We need a track on the front of a press brake's bed for the sheet supports to lean on. Each support hangs from a horizontal rail and slides along by hand. A plastic pad on it, 100 long and 40 high, pushes back toward the bed.

Take the bed's front face and the rail's axis as datum. The pad's face runs 10 mm in front of the bed, and its middle is 141.5 below the rail's axis. Its centre travels 1,400 to each side of the bed's middle. The bed is 3,100 long. The bar under the rail ends 24 below the axis.

With 75 kg at the tip of a support, the pad presses with about 3.2 kN. The shop is dusty, and the pad runs dry. Make 150 a year.

A pad pressing with 3.2 kN over 100 x 40 mm loads the track with only 0.8 MPa, so strength is no issue. What counts is a flat face at the right distance from the bed, over the whole travel.

Plain S355 flat bar does this, sawn to length and welded to the bed. It ends up 10 thick, which puts its face where the pad runs. I have it welded on 12 thick and planed down to 10 afterwards, because the weld's heat would pull a finished face out of line.

The bar is 55 high and centred on the pad, so 7.5 mm remains above and below it. At 3,100 it is as long as the bed. The pad's end comes no further than 1,450 from the middle, so it never meets an end of the track. There are no holes for dirt to collect in.

CAD program (CadQuery, mm):

```python
"""Track bar, as planed. The origin is on the floor, in the middle of the bed's length and thickness: the bed's front face lies at y = -35, and the rail's axis at z = 724."""

import cadquery as cq

LENGTH = 3100  # bend length
PLATE = 70  # ram and bed
FACE = PLATE / 2
BAR_T = 10
TRACK_Z = (555, 610)

result = (
    cq.Workplane("XY", origin=(0, -FACE - BAR_T / 2, TRACK_Z[0]))
    .rect(LENGTH, BAR_T)
    .extrude(TRACK_Z[1] - TRACK_Z[0])
)
```
